Two motor leads enter a robot's wrist along its bending axis, through a fixed hollow journal. The wrist turns through 235 degrees round that journal at up to 300 degrees a second, and the leads must never rub on it. Design the sleeve that turns with the wrist and holds them.

Dimensions run outward from the floor of its seat in the wrist. The seat is 49 mm in diameter and 5 mm deep, with a 46.5 mm opening behind it. The journal begins at 5.5 mm, ends at 33.5 mm and has a 28 mm bore. It carries the wrist's ball bearing, whose outer ring can float inward as far as the seat's mouth. The leads, 4.5 and 5 mm thick, sit in a rubber grip 8 mm long and 24 mm across, which has to be squeezed to 22 mm. It goes in from outside and must not slip through into the wrist. The space is dry and covered. Make 300 a year.

The sleeve needs a flange to sit in the wrist and a thin tube to line the journal. Both are turned in one piece from 6061-T6; the load is only the leads' pull.

The flange is 4.5 mm thick, so it stays 0.5 mm below the seat's mouth and 1 mm clear of the journal's end. It is 0.07 mm over the seat's 49 mm and is pressed in, with no screws beside the bearing.

The tube is 26 mm outside, which leaves 1 mm all round in the journal. At 35.5 mm long it stands 2 mm out of the journal's far end, so the leads bend over the sleeve's own chamfered edge, which turns with them.

The 22 mm bore squeezes the grip. A lip at the inner end, 1.5 mm thick and 1 mm high, stops it from being pulled into the wrist.

The part in CadQuery (millimetres):

```python
"""Wrist cable tube."""

import cadquery as cq

J5_TUBE_D, J5_TUBE_BORE, J5_TUBE_HEAD, J5_TUBE_HEAD_H, J5_TUBE_L, J5_TUBE_LIP = 26, 22, 49, 4.5, 35.5, 1.5

J5_PRESS = 0.07

inner_edge = cq.selectors.RadiusNthSelector(0)

# Head and tube
part = (
    cq.Workplane("XY")
    .circle((J5_TUBE_HEAD + J5_PRESS) / 2)
    .extrude(J5_TUBE_HEAD_H)
    .edges("<Z").chamfer(0.5)
    .edges(">Z").chamfer(0.3)
    .faces(">Z").workplane()
    .circle(J5_TUBE_D / 2)
    .extrude(J5_TUBE_L - J5_TUBE_HEAD_H)
    .edges(">Z").chamfer(0.4)
)

# Bore, with a lip at the head end
result = (
    part
    .faces(">Z").workplane()
    .hole(J5_TUBE_BORE, J5_TUBE_L - J5_TUBE_LIP)
    .faces("<Z").workplane()
    .hole(J5_TUBE_BORE - 2)
    .faces(">Z").edges(inner_edge).chamfer(1)
    .faces("<Z").edges(inner_edge).chamfer(0.5)
)
```
